The front wedge of a combat robot has a top and a bottom face, which must be alike because the robot also fights upside down. Design that face; two are needed a year.

The wedge's lip is 112 mm from its hinge axis. The faces meet at the lip, and each lies tangent on a welded steel hinge tube of 31.75 mm diameter. In front the wedge is to be 304.8 mm wide, closed by side plates that end 92 mm behind the lip. Behind them it must pass between frame rails 228.6 mm apart.

On the centre line a sprocket sits on the tube. Its chain is 8.9 mm wide and reaches 29.4 mm from the axis, through both faces. The sprocket's hub, 35.5 mm across, ends 5.9 mm to one side of the centre line. The lip slides along the floor and takes 445 N at its middle. Mass at the nose is unwelcome, and people handle the wedge.

The face has to weld to a steel tube and slide under things, so I use S355 sheet, 1.52 mm thick, laser-cut flat. From lip to tangent line it is 110.9 mm long. It is 304.8 mm wide for 92 mm, then 222 mm, which leaves 3.3 mm to each rail.

A slot 13 mm wide and 34 mm deep clears the chain by 2 mm at each side, and the end of the sprocket's hub by 0.6 mm. The lip is ground at 20 degrees to a 0.5 mm land; its corners have a 3 mm radius. Edges that a hand meets are broken by 0.3 mm, and those to be welded stay square on the inside.

As a pair, the faces carry the load with little average stress. At one point of the lip, though, it runs straight at the slot, where I estimate first yield near 220 N. A thicker sheet would add 0.25 kg per millimetre. This needs a load test.

The part in CadQuery (millimetres):

```python
"""Wedge skin. Flat, with the lip on x = 0 and its inner face on z = 0."""

import math
import cadquery as cq

EDGE_BREAK = 0.3  # chamfer on the cut edges of the wedge's skins
WEDGE_W, WEDGE_NECK_W = 304.8, 222
WEDGE_L = 112  # from the hinge axis to the lip
HINGE_TUBE_D = 31.75
SKIN_T = 1.52
SKIN_ANGLE = math.degrees(math.asin(HINGE_TUBE_D / 2 / WEDGE_L))  # each skin lies on the tube
SKIN_L = WEDGE_L * math.cos(math.radians(SKIN_ANGLE))
WING_L = 92
SKIN_SLOT_W, SKIN_SLOT_L = 13, 34
LIP_LAND, LIP_BEVEL, LIP_CORNER_R = 0.5, 20, 3
SKIN_SIDE = [(0, WEDGE_W / 2), (WING_L, WEDGE_W / 2), (WING_L, WEDGE_NECK_W / 2), (SKIN_L, WEDGE_NECK_W / 2)]  # wing, heel and neck

slot = cq.Workplane("XY").center(SKIN_L, 0).slot2D(2 * SKIN_SLOT_L, SKIN_SLOT_W).extrude(SKIN_T)

skin = (
    cq.Workplane("XY")
    .polyline([(x, -y) for x, y in SKIN_SIDE] + SKIN_SIDE[::-1])
    .close()
    .extrude(SKIN_T)
    .edges("|Z")
    .edges("<X")
    .fillet(LIP_CORNER_R)
    .cut(slot)
)

# inside, the edges that are welded to the side plates and the tube stay square; so does the slot, where the chain runs
outer = skin.faces(">Z").edges().filter(lambda edge: abs(edge.Center().y) > SKIN_SLOT_W)
inner = skin.faces("<Z").edges().filter(
    lambda edge: abs(edge.Center().y) > SKIN_SLOT_W and WING_L - 1 < edge.Center().x < SKIN_L - 1
)
skin = outer.add(inner).chamfer(EDGE_BREAK)

# the lip, ground before welding; that it is dressed again after is left out
lip = (
    cq.Workplane("XZ")
    .polyline([(0, LIP_LAND), ((SKIN_T - LIP_LAND) / math.tan(math.radians(LIP_BEVEL)), SKIN_T), (0, SKIN_T)])
    .close()
    .extrude(WEDGE_W / 2, both=True)
)

result = skin.cut(lip)
```
